Please design the repeating sheet of a five-phase stepper's stator. A motor takes 41 plus one end sheet, 21 mm tall together, so 1,230,000 a year. They must hold together as a pack before any screw goes in.

Measure from the axis. The rotor is 34.86 mm across with 50 teeth, and the air gap is 0.07 mm. Ten coils sit every 36° from +x, opposite ones forming a phase, and the phases must share the tooth pitch evenly. Each coil is up to seven turns deep radially at 0.44 mm, and its insulation takes 1.1 mm at each end of that depth. M3 screws pass at (±26.3, ±15.5). M4 screw heads on a 50 mm square need 6 mm radius all round. The outside lies flush with brackets 59.5 mm across flats. Flux alternates at up to 833 Hz.

At over a million a year this is progressive-die work. I use 0.5 mm M400-50A, thin enough to keep eddy losses down at 833 Hz, and 42 sheets make 21 mm.

The gap gives a 35 mm bore. Each pole has four teeth at the rotor's 7.2° pitch, with tips about 0.95 mm wide, 3.8 mm together, so the pole behind them is 4 mm. From pole to pole the teeth stand 4.32° further on, three fifths of a pitch. That spreads the five phases evenly and leaves opposite poles alike.

Seven turns and two layers of insulation need 5.3 mm, so the slot runs from 19.4 to 24.8 mm. The iron behind it is about 3.7 mm at its thinnest, more than the half pole's 2 mm that it carries.

The corners are scooped to R6 for the M4 heads. Four half-sheared pegs, 1.5 mm across and 0.25 mm high, lock each sheet to the next. They sit at (±15.5, ±26.3), beside the two flats that have no screws.

The part in CadQuery (millimetres):

```python
"""Stator lamination."""

import math
import cadquery as cq

FLANGE = 60
MOUNT_PITCH = 50
FRONT_H = 11  # the seam between front bracket and stack
SCOOP_R = 6  # room for a mounting screw's head in each corner
EDGE_R = 2
DRAFT_OUT = 1.2
BODY = FLANGE - 2 * FRONT_H * math.tan(math.radians(DRAFT_OUT))  # across the stack
TIE_X, TIE_Y = 26.3, 15.5
TIE_HOLE = 3.4
SHEET = 0.5
BORE = 35
POLES = 10
PHASES = 5
POLE_TEETH = 4
ROTOR_TEETH = 50
TOOTH_PITCH = 360 / ROTOR_TEETH
STEP_ANGLE = TOOTH_PITCH / POLES  # one full step
POLE_PITCH = 360 / POLES
GROOVE_W = 1.25
GROOVE_DEEP = 0.8
GROOVE_FLOOR = 0.8  # the teeth are tapered
GROOVE_RUN_OUT = 0.4
POLE_W = 4
SHOE_BACK = 19.4
SHOE_FLAT, SHOE_TIP = 3, 19  # beyond its flat the shoe's back falls away behind the insulator's lip
SLOT_BACK = 24.8
SLOT_R = 0.3
PEG_D = 1.5  # half-sheared pegs lock each lamination to the next
PEG_H = 0.25
PEG_TIGHT = 0.02


def slope(angle):
    return math.tan(math.radians(angle))


def polar(radius, angle):
    return radius * math.cos(math.radians(angle)), radius * math.sin(math.radians(angle))


def turned(point, angle):
    x, y = polar(point[0], angle)
    u, v = polar(point[1], angle + 90)
    return x + u, y + v


def four(x, y):
    return [(x, y), (-x, y), (-x, -y), (x, -y)]


TIE_HOLES = four(TIE_X, TIE_Y)
STATOR_PEGS = four(TIE_Y, TIE_X)
ARM = MOUNT_PITCH / 2 - SCOOP_R


def tooth_shift(pole):
    """Opposite poles are alike. From pole to pole the teeth stand three fifths of a pitch further on,
    so that the five phases share the pitch evenly and each pole's flux returns through its neighbours."""
    return ((3 * pole + 1) % PHASES - PHASES // 2) * 2 * STEP_ANGLE


SHOE_HALF = POLE_TEETH * TOOTH_PITCH / 2 - math.degrees(GROOVE_W / BORE)


def slot_corners(pole):
    """The winding slot after that pole, with its mouth running on into the bore."""
    here, there = pole * POLE_PITCH, (pole + 1) * POLE_PITCH
    tip, next_tip = tooth_shift(pole) + SHOE_HALF, tooth_shift(pole + 1) - SHOE_HALF
    side = [(SHOE_BACK, SHOE_FLAT), (SHOE_BACK, POLE_W / 2), (SLOT_BACK, POLE_W / 2)]
    return [
        polar(BORE / 2 - 1, here + tip), polar(SHOE_TIP, here + tip), *[turned(p, here) for p in side],
        turned((SLOT_BACK, SLOT_BACK * slope(POLE_PITCH / 2)), here),
        *[turned((x, -y), there) for x, y in side[::-1]], polar(SHOE_TIP, there + next_tip), polar(BORE / 2 - 1, there + next_tip)]


def groove_corners(tips, way, angle):
    """The gap between two teeth whose tips lie at that radius; it runs outward (1) or inward (-1)."""
    floor_at, open_at, floor = tips + way * GROOVE_DEEP, tips - way * GROOVE_RUN_OUT, GROOVE_FLOOR / 2
    mouth = floor + (GROOVE_W - GROOVE_FLOOR) / 2 * (1 + GROOVE_RUN_OUT / GROOVE_DEEP)
    return [turned(p, angle) for p in ((open_at, -mouth), (floor_at, -floor), (floor_at, floor), (open_at, mouth))]


STATOR_GROOVES = [groove_corners(BORE / 2, 1, k * POLE_PITCH + tooth_shift(k) + (i - POLE_TEETH / 2) * TOOTH_PITCH) for k in range(POLES) for i in range(1, POLE_TEETH)]

lamination = (
    cq.Workplane("XY")
    .rect(BODY, 2 * ARM)
    .extrude(SHEET)
    .union(cq.Workplane("XY").rect(2 * ARM, BODY).extrude(SHEET))
    .edges("|Z and (>X or <X or >Y or <Y)")
    .fillet(EDGE_R)
    .edges("|Z")
    .edges(cq.selectors.BoxSelector((-ARM - 1, -ARM - 1, -1), (ARM + 1, ARM + 1, SHEET + 1)))
    .fillet(SCOOP_R)
)
lamination = lamination.cut(cq.Workplane("XY").circle(BORE / 2).extrude(SHEET))

for k in range(POLES):
    slot = cq.Workplane("XY").polyline(slot_corners(k)).close().extrude(SHEET).edges("|Z").fillet(SLOT_R)
    lamination = lamination.cut(slot)

for corners in STATOR_GROOVES:
    lamination = lamination.cut(cq.Workplane("XY").polyline(corners).close().extrude(SHEET))

result = (
    lamination
    .cut(cq.Workplane("XY").pushPoints(TIE_HOLES).circle(TIE_HOLE / 2).extrude(SHEET))
    .union(cq.Workplane("XY").pushPoints(STATOR_PEGS).circle((PEG_D + PEG_TIGHT) / 2).extrude(SHEET + PEG_H))
    .cut(cq.Workplane("XY").pushPoints(STATOR_PEGS).circle(PEG_D / 2).extrude(PEG_H))
)
```
